- Stands upright between a saddle and a small rack-and-pinion stage that lifts a gauge probe under a commutator.
- Datum: the saddle's flat top, and the stage's upright back face.
- Saddle: two M3 screws come up through its top, 26 mm apart, 2.5 mm behind the back face. They project 6 mm.
- Stage: 25 mm wide and 42 mm high, its middle 24 mm above the saddle. Its back has four M3 threads, 6 mm deep, spaced 16 mm across and 24 mm in height.
- Behind the plate's foot, a clamp washer leaves 5.5 mm of room from the stage's back face.
- The probe's axis is 45 mm in front of that face. Its spring pushes with 0.7 N; heights are compared to 1 µm.
- Copper dust and light oil, 15 to 30 °C.
- 60 a year.

This plate turns a level seat into an upright one within 5.5 mm of depth. It is C45, milled to 5 × 35 × 42 mm.

The thickness is set from both sides. The washer allows 5.5 mm at most, and the M3 threads in the lower edge need steel around them: 5 mm leaves 1 mm on each side.

It must also be stiff. The probe's 0.7 N acts 47.5 mm from the plate's middle, or 33 N mm. Over the 12 mm between the saddle and the lower stage screws, the plate bends by 33 × 12/(210,000 × 365) = 5 × 10⁻⁶ rad, which moves the probe by about 0.25 µm. Aluminium would give three times that.

At 35 mm wide, 3 mm of steel remains outside each edge thread. Four 3.4 mm holes take the stage's screws from behind. The top ends 3 mm below the stage's top, which still supports the upper screw heads.

The model, in OpenSCAD:

```openscad
// Stage plate, upright as it stands. The saddle's top is at z = 92 and the stage's back face at x = -40;
// x runs forward to the probe, y across from the plate's middle.

$fn = 96;

// M3
THREAD = 3;
PITCH = 0.5;
TAP_DRILL = 2.5;
CLEARANCE = 3.4;
DRILL_POINT = 0.3;  // length of a 118 degree point, in diameters

SADDLE_TOP = 92;
STAGE_PLATE_X = [-45, -40];
STAGE_PLATE_W = 35;
STAGE_PLATE_TOP = 134;
STAGE_PLATE_SCREW_Y = 13;
STAGE_PLATE_THREAD_L = 7;
STAGE_MID = 116;
STAGE_HOLES = [for (s = [-1, 1], t = [-1, 1]) [s * 8, STAGE_MID + t * 12]];

eps = 0.01;

// A box between two values on each axis.
module block(x, y, z) {
    translate([x[0], y[0], z[0]])
        cube([x[1] - x[0], y[1] - y[0], z[1] - z[0]]);
}

// Blind hole up from z = 0 that ends in the drill's point.
module drill(d, depth) {
    rotate_extrude()
        polygon([
            [0, -eps],
            [d / 2, -eps],
            [d / 2, depth],
            [0, depth + DRILL_POINT * d]
        ]);
}

// Blind tapped hole, drilled three pitches deeper than the thread.
module tap(depth) {
    translate([0, 0, -eps])
        cylinder(d = THREAD, h = depth + eps);
    drill(TAP_DRILL, depth + 3 * PITCH);
}

difference() {
    block(STAGE_PLATE_X, [-STAGE_PLATE_W / 2, STAGE_PLATE_W / 2], [SADDLE_TOP, STAGE_PLATE_TOP]);

    for (p = STAGE_HOLES)
        translate([STAGE_PLATE_X[0] - eps, p[0], p[1]])
            rotate([0, 90, 0])
                cylinder(d = CLEARANCE, h = STAGE_PLATE_X[1] - STAGE_PLATE_X[0] + 2 * eps);

    for (s = [-1, 1])
        translate([(STAGE_PLATE_X[0] + STAGE_PLATE_X[1]) / 2, s * STAGE_PLATE_SCREW_Y, SADDLE_TOP])
            tap(STAGE_PLATE_THREAD_L);
}
```
